- Duct round the 76 mm propeller of a survey boat's thruster. It also joins the motor's base to the boat.
- Datum: front of the motor base on the propeller axis; z aft, y up. The blades turn round z = 33.
- The intake grille's rim ends at z = 5.6. A tail guard seats at z = 57 with two M3 screws, 46 mm from the axis at -26 and 154 degrees.
- Four arms of the base, at 45 degrees to the vertical, end 42 mm from the axis. They are 8 mm wide, lie from z = 8 to 18, and each takes a radial 2.9 mm screw at z = 13.
- Above, a flat plate at y = 54 holds the duct with four M4 screws, 32 mm along by 22 mm across, centred at z = 31.
- 40 N of thrust either way. River water, sunlight ashore. 300 a year.

A duct pays only with a small tip gap. The bore narrows from 78.6 mm at z = 20 to 77.2 mm at the tail, about 1 mm clear of the blade tips, and opens to an 85 mm bell mouth.

The part is bulky, and 300 a year carry a mould, so it is injection-moulded in ASA. Inside and outside both taper aft, so it parts at the mouth; a slide forms the mounting pad. The duct's wall is 2.5 to 4 mm, and that of the tail bosses 2.2 mm. Where the cores of those bosses open at the mouth, only 0.8 mm is left between them and the bell mouth; it grows to 2.5 mm within 5 mm.

Recesses locate the four arms, which bottom at z = 18 and bear there when the thrust is astern. Thrust ahead draws them toward the mouth, so the four screws carry its 40 N, a light 10 N each. The screw holes are drilled afterwards, as they point four ways.

The pad is four ribbed bosses, not a solid block that would sink. Thrust of 40 N at 54 mm gives 2.2 N m; over 32 mm that is about 34 N on each of two screws. Brass M4 inserts take it. The tail bosses are cored right through to avoid thick plastic.

The model, in FreeCAD:

```python
"""Nozzle."""

import math

import FreeCAD as App
import Part
from FreeCAD import Vector

X, Y, Z = Vector(1, 0, 0), Vector(0, 1, 0), Vector(0, 0, 1)
SIDES = (1, -1)
BRIDGE_Z = 115
THRUSTER_Z = 55
NOZZLE_Z, NOZZLE_BORE, NOZZLE_D = 6, 78, 90
ARM_ANGLES, ARM_R, ARM_SCREW_Z, ARM_SCREW_R, ARM_END = (45, 135, 225, 315), 42, 13, 45.4, 18
TAIL_Z = 57
TAIL_SCREW_R, TAIL_SCREW_ANGLE, TAIL_HOLE_L = 46, -26, 21
PAD_Z, PAD_HOLES, PAD_BOSS_D = 31, [(a * 16, b * 11) for a in SIDES for b in SIDES], 10
BRACKET_T = 4
INSERT_HEAD_T = 2
BRACKET_Z = BRIDGE_Z - INSERT_HEAD_T
PAD_Y = BRACKET_Z - BRACKET_T - THRUSTER_Z


def polar(radius, z, angles):
    """Places around z, each with its x axis pointing outwards."""
    return [
        App.Placement(Vector(), App.Rotation(Z, a)) * App.Placement(Vector(radius, 0, z), App.Rotation())
        for a in angles
    ]


def placed(shape, places):
    """Copies of a shape, one at each place."""
    return [shape.transformed(place.toMatrix()) for place in places]


def lathe(profile):
    """Revolves a profile of (radius, z) about z."""
    points = [Vector(x, 0, z) for x, z in profile]
    return Part.Face(Part.makePolygon(points + points[:1])).revolve(Vector(), Z, 360)


def tapered_block(length, width, height, taper):
    """A block that stands centred on the XY plane, its sides leaning inwards by taper degrees."""
    x, y, lean = length / 2, width / 2, height * math.tan(math.radians(taper))
    block = Part.makeWedge(-x, 0, -y, lean - y, lean - x, x, height, y, y - lean, x - lean)
    return block.rotated(Vector(), X, 90)


# the x axis of each tail screw points at the axis of the nozzle
TAIL_SCREWS = polar(-TAIL_SCREW_R, 0, (TAIL_SCREW_ANGLE, TAIL_SCREW_ANGLE + 180))
ARM_SCREWS = [p * App.Placement(Vector(), App.Rotation(Y, 90)) for p in polar(ARM_SCREW_R, ARM_SCREW_Z, ARM_ANGLES)]
NOZZLE_PAD = App.Placement(Vector(0, PAD_Y, PAD_Z), App.Rotation(Vector(0, 0, -1), Vector(-1, 0, 0), Y, "ZXY"))


def nozzle_throat():
    """The water way: a bell mouth that narrows all the way aft."""
    r = NOZZLE_BORE / 2
    line = Part.makePolygon([
        Vector(r + 3.5, 0, NOZZLE_Z),
        Vector(0, 0, NOZZLE_Z),
        Vector(0, 0, TAIL_Z),
        Vector(r - 0.4, 0, TAIL_Z),
        Vector(r + 0.3, 0, 20),
    ])
    mouth = Part.Arc(Vector(r + 0.3, 0, 20), Vector(r + 1.2, 0, 12.8), Vector(r + 3.5, 0, NOZZLE_Z)).toShape()
    throat = Part.Face(Part.Wire(line.Edges + [mouth])).revolve(Vector(), Z, 360)
    recess = tapered_block(10, 8.7, ARM_END - NOZZLE_Z, 1)  # recesses for the arms
    return throat.fuse(placed(recess, polar(ARM_R - 4.7, NOZZLE_Z, ARM_ANGLES))).removeSplitter()


def boss_cores():
    """The tail screws' bosses are cored right through; this is the length that opens to the mouth."""
    core = Part.makeCone(2.7, 2.4, TAIL_Z - NOZZLE_Z - TAIL_HOLE_L, Vector(0, 0, NOZZLE_Z))
    return placed(core, TAIL_SCREWS)


def moulded_nozzle():
    r, throat, cores, (along, across) = NOZZLE_D / 2, nozzle_throat(), boss_cores(), PAD_HOLES[0]
    nozzle = lathe([(0, NOZZLE_Z), (r, NOZZLE_Z), (r - 1.7, 20), (r - 3.8, TAIL_Z), (0, TAIL_Z)])
    nozzle = nozzle.rotated(Vector(), Z, TAIL_SCREW_ANGLE)

    seat = tapered_block(8, 13, ARM_END - NOZZLE_Z + 1.5, 0.6)  # seats for the arm screws
    nozzle = nozzle.fuse(placed(seat, polar(ARM_SCREW_R - 3.95, NOZZLE_Z, ARM_ANGLES))).removeSplitter()

    boss = Part.makeCone(4.9, 4.2, TAIL_Z - NOZZLE_Z, Vector(0, 0, NOZZLE_Z))
    web = tapered_block(6, 4, TAIL_Z - NOZZLE_Z, 0.6)  # webs under those bosses
    web.translate(Vector(4, 0, NOZZLE_Z))
    boss = boss.fuse(web).removeSplitter()
    nozzle = nozzle.fuse(placed(boss, TAIL_SCREWS)).removeSplitter()

    # ribs tie the four bosses of the pad together
    inwards = [NOZZLE_PAD * App.Placement(Vector(), App.Rotation(X, 180))]
    ribs = tapered_block(2 * along + 2.4, 2 * across + 2.4, 18, -1)
    pocket = tapered_block(2 * along - 2.4, 2 * across - 2.4, 11.5, 1)
    nozzle = nozzle.fuse(placed(ribs, inwards)).removeSplitter()
    nozzle = nozzle.cut(placed(pocket, inwards))

    pad_places = [
        NOZZLE_PAD * App.Placement(Vector(x, y, 0), App.Rotation(Z, 180 if x > 0 else 0))
        for x, y in PAD_HOLES
    ]
    pad_boss = Part.makeCone(PAD_BOSS_D / 2 + 0.4, PAD_BOSS_D / 2, 18, Vector(0, 0, -18))
    pad_hole = Part.makeCone(2.38, 2.5, 12, Vector(0, 0, -12))
    nozzle = nozzle.fuse(placed(pad_boss, pad_places)).removeSplitter()
    nozzle = nozzle.cut(placed(pad_hole, pad_places))

    nozzle = nozzle.cut([throat] + cores)
    tail_hole = Part.makeCone(1.8, 2, TAIL_HOLE_L, Vector(0, 0, TAIL_Z - TAIL_HOLE_L))
    return nozzle.cut(placed(tail_hole, TAIL_SCREWS)).removeSplitter()


arm_hole = Part.makeCylinder(1.7, 8, Vector(0, 0, -4))
nozzle = moulded_nozzle().cut(placed(arm_hole, ARM_SCREWS))

result = nozzle.removeSplitter()
Part.show(result)
```
